- Closes the rear end of a chassis sleeve on a mobile glass lift, and is the stop that a sliding front frame is pushed home against.
- Sleeve: square tube 50 x 50 x 4 mm, outer corners 8 mm radius, lying level.
- Sliding rail: square tube 40 x 40 x 3 mm with an open end. It rests on the sleeve's floor, so its axis is 1 mm below the sleeve's.
- Load: 3 kN from the rail. That is a push equal to the loaded lift's weight, shared by two sleeves.
- Used and stored in the wet. Water that gets into the rail must run out.
- 300 a year.

The cap must stop the rail and let water out. I laser-cut it from 4 mm S235 and weld it over the sleeve's end. Its outline is the sleeve's own, 50 x 50 mm with 8 mm corners, so nothing projects.

The rail's walls press close beside the sleeve's, so the lever is short, but the plate is still bent more than sheared. Around the 42 mm opening it has about 670 mm² in shear, and 3 kN gives under 5 MPa. For bending, 3 kN over the 148 mm round the middle of the rail's walls is 20 N/mm. The lever is longest at the top, 7.5 mm out to a weld at the plate's edge. That makes 152 N mm per mm of width, or 57 MPa in 4 mm plate, against a yield of 235 MPa. The sleeve's own wall thickness is ample.

The drain is a 6 mm hole, 16 mm below the centre. The rail's inside floor is 18 mm below the centre, so the hole's lower edge is 1 mm below it and the water runs out. The other 5 mm of its height opens into the rail's bore, and stays clear with the frame home. A hole 13 mm below the centre would open wholly into the bore, but its lower edge would sit 2 mm above the floor, and water 2 mm deep would stay in the rail. The hole ends 0.5 mm short of the middle of the rail's lower wall, so the plate that bends between wall and weld is whole.

The part in CadQuery (millimetres):

```python
"""Sleeve cap."""

import cadquery as cq

TUBE = 50
SLEEVE_WALL = 4


def make_sleeve_cap():
    """The front frame's inner stop, with a drain."""
    return (
        cq.Workplane("XY")
        .box(TUBE, TUBE, SLEEVE_WALL)
        .edges("|Z")
        .fillet(2 * SLEEVE_WALL)
        # its lower edge is 1 below the rail's inside floor
        .cut(cq.Workplane("XY", origin=(0, -16, -30)).circle(6 / 2).extrude(60))
    )


result = make_sleeve_cap()
```
